Design the larger gear of a mower's wheel drive. It sits on the wheel's axle in a closed, greased case. Distances are measured inward from the axle's collar, against which the gear rests.

- Mating pinion: 17 teeth, module 1.5, pressure angle 20 degrees. Its face runs from 1 mm outside the collar's plane to 11 mm inward.
- Centre distance: 43.5 mm.
- Axle seat: 15.03 mm in diameter, with one flat 6.3 mm from the axis. The collar is 17 mm in diameter.
- A bearing starts 11 mm inward.
- Torque at the axle: 5.7 N m in steady work and 12 N m at stall, in both directions, at 27 rpm.
- The plastic case grows and shrinks with the weather, so the teeth need some backlash.
- Quantity: 20,000 a year.

The centre distance settles the teeth: 2 x 43.5/1.5 = 58 in all, less the pinion's 17, leaves 41.

At 20,000 a year, pressing and sintering steel powder pays. It forms the teeth and the D-shaped bore in one stroke, with no hobbing or broaching.

The face is 10 mm wide, so the pinion overlaps it by 1 mm on each side. At stall the tooth force is 12,000/30.75 = 390 N. With a Lewis factor of 0.39 the root stress is 390/(10 x 1.5 x 0.39) = 67 MPa, well within sintered steel.

The bore is 15.00 mm, a press fit on the seat. Its flat has 0.02 mm of clearance, so it backs up the press fit without fighting it. Each tooth is 0.125 mm thin; with a pinion cut the same way, that gives 0.25 mm of backlash. A ring 20 mm across stands 0.5 mm proud on the bearing's side.

The part in build123d (millimetres):

```python
"""Wheel gear. z = 0 is its face toward the bearing and z runs outward, so that the axle's collar lies at z = 10."""

from math import acos, cos, degrees, pi, radians, sin, tan
from build123d import *

SIDES = (-1, 1)
MODULE = 1.5
GEAR_TEETH = 41
BACKLASH = 0.25
GEAR_W = 10
GEAR_SEAT_D, GEAR_FLAT, COLLAR_D = 15, 6.3, 17


def rod(d, z0, z1, at=(0, 0)):
    return Solid.make_cylinder(d / 2, abs(z1 - z0), Plane((*at, min(z0, z1))))


def polar(radius, angle, at=(0, 0)):
    return (at[0] + radius * cos(radians(angle)), at[1] + radius * sin(radians(angle)))


def gear_outline(teeth):
    """Involute teeth of 20 degrees, one of them on +y."""
    pitch_r, pressure = MODULE * teeth / 2, radians(20)
    base_r, root_r, tip_r = pitch_r * cos(pressure), pitch_r - 1.25 * MODULE, pitch_r + MODULE
    involute = lambda angle: tan(angle) - angle
    half = lambda r: degrees((pi * MODULE - BACKLASH) / (4 * pitch_r) + involute(pressure) - involute(acos(min(base_r / r, 1))))
    start = max(base_r, root_r + 0.4)
    radii = [start + (tip_r - start) * k / 4 for k in range(5)]
    step, root_half = 360 / teeth, half(start) + degrees(0.25 / root_r)
    with BuildSketch() as outline:
        with BuildLine():
            for angle in (90 + k * step for k in range(teeth)):
                for side in SIDES:
                    Spline(*[polar(r, angle + side * half(r)) for r in radii])
                    Line(polar(root_r, angle + side * root_half), polar(start, angle + side * half(start)))
                ThreePointArc(*[polar(tip_r, angle + k * half(tip_r)) for k in (-1, 0, 1)])
                ThreePointArc(*[polar(root_r, angle + turn) for turn in (root_half, step / 2, step - root_half)])
        make_face()
    return outline.sketch


def d_outline(d, flat):
    """A round with a flat on +y."""
    with BuildSketch() as outline:
        Circle(d / 2)
        with Locations((0, flat + d / 2)):
            Rectangle(d, d, mode=Mode.SUBTRACT)
    return outline.sketch


with BuildPart() as gear:
    extrude(gear_outline(GEAR_TEETH), amount=GEAR_W)
    add(rod(COLLAR_D + 3, -0.5, 0))
    extrude(d_outline(GEAR_SEAT_D, GEAR_FLAT + 0.02), amount=GEAR_W + 1, both=True, mode=Mode.SUBTRACT)

result = gear.part
```
